The oil piston of a drum pump has a ball valve in it. This part closes the piston from below and is the seat for the ball.

Datum: the piston's flat lower face; heights are upward into the piston.
- The piston has an M20 × 1.5 internal thread, 11 mm deep.
- The ball is steel, 15 mm in diameter. A fixed roof at 29 mm limits it, and it should lift about 7 mm.
- Everything below the datum moves in a 30 mm bore and must not touch it.
- Oil pressure holds the ball down at 25 bar, with surges to 50 bar. On the other stroke, oil flows up through the part.
- It is tightened with an ordinary spanner.
- 3,000 a year.

Turning it from 24 mm hexagon bar gives the spanner its grip with no milling. The hexagon is about 27.7 mm over its corners, so it clears the 30 mm bore all round, and its head is 5 mm high.

The hole is 12 mm, reamed through, and the ball seats on its upper edge. That edge lies 10 mm above the datum: the ball's centre then sits at 14.5 mm and its top at 22 mm, which leaves the 7 mm of lift.

A larger hole would pass more oil but let the ball sink deeper and wedge. At 12 mm the surge presses the ball down with 113 mm² × 5 MPa = 565 N, which a steel edge takes better than brass.

The thread starts above a 17.6 mm neck, 2.5 mm long, so the head pulls up flat on the piston. The material is free-cutting steel, zinc plated.

The part in OpenSCAD (millimetres):

```openscad
// Piston seat.

$fn = 96;

// (diameter, up to z) steps
z0 = -5;
d_neck = 17.6;
z_neck = 2.5;
d1 = 20;
z1 = 10;
bore = 12;
end = 1;
af = 24;

eps = 0.01;

module hex() {
    translate([0, 0, z0])
        cylinder(d = af / cos(30), h = -z0, $fn = 6);
}

// neck and chamfered head, rooted inside the hexagon
module stem() {
    rotate_extrude()
        polygon([
            [0, z0 / 2],
            [d_neck / 2, z0 / 2],
            [d_neck / 2, z_neck],
            [d1 / 2, z_neck],
            [d1 / 2, z1 - end],
            [d1 / 2 - end, z1],
            [0, z1]
        ]);
}

difference() {
    union() {
        hex();
        stem();
    }
    translate([0, 0, z0 - eps])
        cylinder(d = bore, h = z1 - z0 + 2 * eps);
}
```
